Design the piece that joins a swivel castor to the arm above it, on a delivery robot that crosses door sills. Measured from the swivel axis, the castor's 77 x 67 mm top plate has four holes for M8 screws, put in from below, at 61.5 mm across the robot and 51.5 mm along it. The arm is a steel tube 20 mm wide that runs along the robot, with its centre 7 mm outboard of the axis and its end 36 mm behind it. The wheel touches the floor 30 mm from the axis, in any direction, and carries 333 N at rest; allow 1,000 N for knocks. Floors may be wet. The robots need 200 a year.

The worst moment comes when the wheel trails inboard, 27 mm from the arm's near edge: 1,000 N x 27 mm = 27 N m. On a plate 78 mm long and 4 mm thick that gives 130 MPa, well inside S235. At 3 mm it would be 231 MPa, practically at yield, so 4 mm it is.

A flat laser-cut plate is enough, since the tube welded across it does the stiffening. I make it 88 x 78 mm, 5.5 mm larger than the castor's plate all round, which also leaves 3 mm behind the arm's end for a weld. The four holes are 10.5 mm, to centre the collars of M8 weld nuts on the top face. A screw can then be changed from below without holding a nut. The corners are rounded to R 10, and the pad is powder coated together with its arm.

CAD program (CadQuery, mm):

```python
"""Castor pad."""

import cadquery as cq

WELD_NUT_HOLE = 10.5
REAR_CASTOR = dict(x=185, y=350, well=146, d=75, w=25, h=100, trail=30, plate=(77, 67, 2.5), bolts=(61.5, 51.5), hole=8.2, hub=32, axle=8, sheet=2.5, race=50, race_h=9)
PAD_PLATE = (88, 78, 4)  # over each rear castor
SIDES = (-1, 1)  # the robot's right, then its left


def grid(across, along, x=0, y=0):
    """The four corners of a bolt pattern."""
    return [(x + i * across / 2, y + j * along / 2) for i in SIDES for j in SIDES]


pad = (
    cq.Workplane("XY")
    .box(*PAD_PLATE, centered=(True, True, False))
    .edges("|Z")
    .fillet(10)
    .faces(">Z")
    .workplane(origin=(0, 0, 0))
    .pushPoints(grid(*REAR_CASTOR["bolts"]))
    .hole(WELD_NUT_HOLE)
)

result = pad
```
